- The fixed friction face of a motor's holding brake; the disc is pressed against it.
- Datum: the friction face and the shaft axis.
- Friction disc: outside diameter 38.5 mm. A boss on it, 31 mm across, turns inside the plate and reaches 3 mm past the friction face.
- Three tubular spacers, 4.5 mm outside and 2.7 mm inside, meet the friction face at 22 mm radius, at 30, 150 and 270°. M2.5 screws with 4.5 mm heads pass through them from the plate's far side.
- Load: 149 N from the disc and up to 1.2 N·m of friction torque.
- The housing bore around it is 54.4 mm, and the plate must pass through it at assembly.
- Dry, with lining dust, about 100 °C.
- 30,000 a year.

This is a flat ring with three fixings, so it is stamped from DC01 and ground on both faces. Grinding matters because the same face meets the disc and the spacers, and so sets the brake's gap. It is phosphated and left dry.

The bore is 33 mm, 1 mm clear of the boss all round. The disc therefore rubs on a band from 33 to 38.5 mm, well out from the axis, where friction gives the most torque.

The ring itself is 47 mm across. At that size only 0.15 mm of steel would remain outside each screw hole. Ears of 4.5 mm radius raise this to 3.15 mm and support the whole screw head. They reach 53 mm across, which still passes the 54.4 mm bore.

At 2.3 mm thick, the plate ends 0.7 mm short of the boss's tip. Each fixing carries about 50 N of thrust and 18 N of torque load.

CAD program (OpenSCAD, mm):

```openscad
// Brake plate. Z is the shaft axis; the screw heads sit on z = 0, and the friction face is at z = PLATE_T.

$fn = 96;

PLATE_T = 2.3;
PLATE_BORE = 33;
PLATE_D = 47;
PLATE_EAR_R = 4.5;
SPACER_R = 22;
SPACER_BORE = 2.7;

function polar(r, angle) = [r * cos(angle), r * sin(angle)];

function circle_of(r, count, first = 0) =
    [for (k = [0 : count - 1]) polar(r, first + 360 * k / count)];

SPACERS = circle_of(SPACER_R, 3, 30);

module plate_outline() {
    difference() {
        union() {
            circle(d = PLATE_D, $fn = 180);
            for (p = SPACERS) translate(p) circle(PLATE_EAR_R);
        }
        circle(d = PLATE_BORE, $fn = 180);
        for (p = SPACERS) translate(p) circle(d = SPACER_BORE);
    }
}

linear_extrude(PLATE_T) plate_outline();
```
